Design the upper surface of a drone's right outer wing, including its upturned tip. No seam may show on top.

Measure from the joint with the inner wing, and from the trailing edge line, which is straight. The skin starts 0.6 mm outboard of the joint. The chord is 517 mm there and 328 mm at 1,610 mm outboard. The section is NACA four-digit, 13% thick with 3% camber, fading to a thin edge at the tip.

An aileron fills the rear from 3 to 1,607 mm outboard, hinged 85 mm ahead of the trailing edge. From 1,637 mm a tip core curls up on a 68 mm radius through 70°, to an edge 64 mm high. The core has a recess for this skin behind its nose. Along the leading edge this skin meets the lower skin edge to edge on the chord plane, each cut 0.08 mm short for glue. A strip behind that seam, the rib at the joint, the web ahead of the aileron and 3 mm foam are bonded 0.65 mm under the surface. Glass cloth lines the foam inside, and the other ribs are bonded to the cloth.

Mean air load is 1.1 kPa at 3 g, in full sun and rain. Forty a year.

With no seam allowed, wing and tip must be one sheet. Vacuum forming does this, because the curl stops at 70°: the steepest part still leans 20° from upright and lifts off the tool. A curl to 90° would have no draft.

The sheet is 0.5 mm ASA. Cloth-lined foam and ribs stiffen it along the wing and the core backs it at the tip, so thicker sheet would only add weight far outboard.

The outline is routed afterwards. Along the aileron the skin ends 6 mm ahead of the hinge line, as a shroud over the surface's round nose. Just outboard of the aileron it steps back to 1 mm short of the trailing edge, with a 3.2 mm radius in the inner corner, where a thin sheet would otherwise tear. Round the tip it is trimmed 1.2% of the chord behind the nose, so its edge sits in the core's recess and not in the oncoming air. The skin's play in that recess leaves a gap on top, 0.2 mm wide and up to 4 mm behind the tip's nose. It runs on along the tip's upper edge, where skin and core are cut off level. Paint alone would not hide it. So once the skin is glued to the core, the whole gap is filled with epoxy filler and sanded flush, and only then is the wing painted. The glue keeps the two sides of the gap from moving apart and cracking the filler. The sanding is done by hand, with fine paper on a block, because the skin beside the gap is only 0.5 mm thick; at forty a year that is little work.

CAD program (build123d, mm):

```python
"""Starboard outer upper skin, drawn to port and then mirrored.
In the result the joint with the inner wing is at x = -1290 and outboard is -x; the trailing edge line is at y = 530 and aft is +y; the chord plane is z = 0."""

import math
from build123d import *

BOND, BUTT_GAP = 0.15, 0.08  # glue line; what each shell gives to it where two meet edge to edge
SKIN = 0.5
SPAN, ROOT_X, JOINT_X, TIP_X = 6000, 286, 1290, 2900
ROOT_LEAD = -105
TRAIL_Y = 530
SWEEP = 6.7
WING_FOIL = (0.13, 0.03)
TRAIL_EDGE = 0.6
JOINT_GAP = 0.6
CURL_X, CURL_R, CURL_ANGLE, TIP_RISE = 2927, 68, 70, 64
TIP_ROWS = [(0, 0, *WING_FOIL, TRAIL_EDGE), (10, 1.2, 0.129, 0.03, 0.6), (40, 4.8, 0.116, 0.027, 0.7), (70, 9, 0.078, 0.018, 0.9), (95, 16, 0.045, 0.01, 1), (114, 28, 0.028, 0.006, 1.1), (128, 46, 0.019, 0.004, 1.1),
            (140, 76, 0.014, 0.003, 1.1)]
TIP_LAP, TIP_BACKS = 0.012, (TRAIL_Y - 1, TRAIL_Y - 3)  # the upper skin runs on over the curl, let in flush this share of the chord behind the nose; y at which it ends, and the core under it
FLAP_CHORD = 85
SHROUD = 6
HINGE_Y = TRAIL_Y - FLAP_CHORD
SPANWISE = Plane.YZ.location


def blend(rows, share):
    """The row at that share of the way through rows, on curves that never overshoot them."""
    steps = [math.hypot(b[0] - a[0], 2 * max(abs(v - u) for u, v in zip(a[1:4], b[1:4]))) for a, b in zip(rows, rows[1:])]
    rates = [[(v - u) / h for u, v in zip(a, b)] for a, b, h in zip(rows, rows[1:], steps)]
    slopes = [rates[0], *([2 * p * q / (p + q) if p * q > 0 else 0 for p, q in zip(a, b)] for a, b in zip(rates, rates[1:])), rates[-1]]
    run, k = share * sum(steps), 0
    while k < len(steps) - 1 and run > steps[k]:
        run, k = run - steps[k], k + 1
    t, h = run / steps[k], steps[k]
    return [(1 + 2 * t) * (1 - t) ** 2 * a + t * (1 - t) ** 2 * h * p + t * t * (3 - 2 * t) * b + t * t * (t - 1) * h * q
            for a, b, p, q in zip(rows[k], rows[k + 1], slopes[k], slopes[k + 1])]


def curve(points):
    return Edge.make_spline([Vector(point) for point in points], parameters=list(range(len(points))))


def lead_y(x):
    return ROOT_LEAD + (x - ROOT_X) * math.tan(math.radians(SWEEP))


def foil_height(chord, foil, side, u, edge=TRAIL_EDGE):
    """NACA four-digit thickness on a parabolic camber line, at the share u of the chord."""
    half = 5 * foil[0] * (0.2969 * u ** 0.5 - 0.126 * u - 0.3516 * u ** 2 + 0.2843 * u ** 3 - 0.1036 * u ** 4)
    return chord * (4 * foil[1] * u * (1 - u) + side * half) + side * edge * u


def foil_side(lead, chord, foil, side, inset=0, end=None, grow=1, edge=TRAIL_EDGE):
    """y and z of one surface of an aerofoil from its nose to the trailing edge, or to y = end."""
    last = 1 if end is None else (end - lead) / chord
    points = [(lead + inset, 0)]
    for k in range(1, 19):
        u = last * (1 - math.cos(k * math.pi / 36))
        high, ahead, behind = (foil_height(chord, foil, side, v, edge / grow) * grow for v in (u, u * 0.999, u * 1.001))
        turn = math.atan2(behind - ahead, chord * u * 0.002)
        points.append((lead + u * chord + side * inset * math.sin(turn), high - side * inset * math.cos(turn)))
    return points


OUTER_PANEL = (JOINT_X + JOINT_GAP, TIP_X - BOND, HINGE_Y - SHROUD)
TIP_SHARES = [k / 36 for k in range(37)]


def tip_station(share):
    """A section at that share of the way round the tip: its place, leading edge, chord, aerofoil and half its trailing edge."""
    run, back, thick, camber, edge = blend(TIP_ROWS, share)
    flat = min(run, CURL_X - TIP_X)
    roll = min(math.degrees((run - flat) / CURL_R), CURL_ANGLE)
    place = Pos(TIP_X + flat, 0, CURL_R) * Rot(0, -roll, 0) * Pos(run - flat - CURL_R * math.radians(roll), 0, -CURL_R) * SPANWISE
    return place, lead_y(TIP_X) + back, TRAIL_Y - lead_y(TIP_X) - back, (thick, camber), edge


def tip_side(station, side, inset=0):
    """The points of a station's upper or lower surface, from its nose to a little past its trailing edge."""
    place, lead, chord, foil, edge = station
    return [(place * Pos(y, z)).position for y, z in foil_side(lead, chord, foil, side, inset, TRAIL_Y + 4, edge=edge)]


def band(first, second):
    """The room between two curves."""
    return Wire([curve(first), Edge.make_line(first[-1], second[-1]), curve(second[::-1]), Edge.make_line(second[0], first[0])])


def panel_station(x):
    return Pos(x, 0, 0) * SPANWISE, lead_y(x), TRAIL_Y - lead_y(x), WING_FOIL, TRAIL_EDGE


def upper_layer(stations, top, bottom):
    return Solid.make_loft([band(tip_side(station, 1, top), tip_side(station, 1, bottom)) for station in stations])


def outer_skin_plan(back=TIP_BACKS[0], grow=0):
    """The outline to which an outer upper skin is trimmed: round the aileron, and along the tip's nose."""
    root, ahead, shroud, beyond = OUTER_PANEL[0] - 20, lead_y(JOINT_X) - 30, OUTER_PANEL[2], SPAN / 2 + 30
    nose = []
    for place, lead, chord, foil, edge in map(tip_station, TIP_SHARES[6::2]):
        point = (place * Pos(lead + TIP_LAP * chord, foil_height(chord, foil, 1, TIP_LAP, edge))).position
        nose.append((point.X + grow * (point.Z > CURL_R / 2), point.Y - grow))
    nose.insert(0, (TIP_X - 6, lead_y(TIP_X) - 5 - grow))
    with BuildSketch() as outline:
        with BuildLine():
            Spline(*nose)
            Polyline(nose[-1], (beyond, nose[-1][1] + 30), (beyond, back), (TIP_X - BOND - grow, back), (TIP_X - BOND - grow, shroud), (root, shroud), (root, ahead), (nose[0][0] - 40, nose[0][1] - 20), nose[0])
        make_face()
        fillet(outline.vertices().sort_by_distance((TIP_X, shroud, 0))[0], 3.2)
    return outline.sketch


hand = -1

with BuildPart() as skin:
    add(upper_layer([panel_station(x) for x in (OUTER_PANEL[0], TIP_X)], 0, SKIN))
    add(upper_layer(map(tip_station, TIP_SHARES), 0, SKIN))
    extrude(outer_skin_plan().moved(Pos(0, 0, TIP_RISE)), amount=TIP_RISE - BUTT_GAP, dir=(0, 0, -1), mode=Mode.INTERSECT)
    if hand < 0:
        mirror(about=Plane.YZ, mode=Mode.REPLACE)

result = skin.part
```
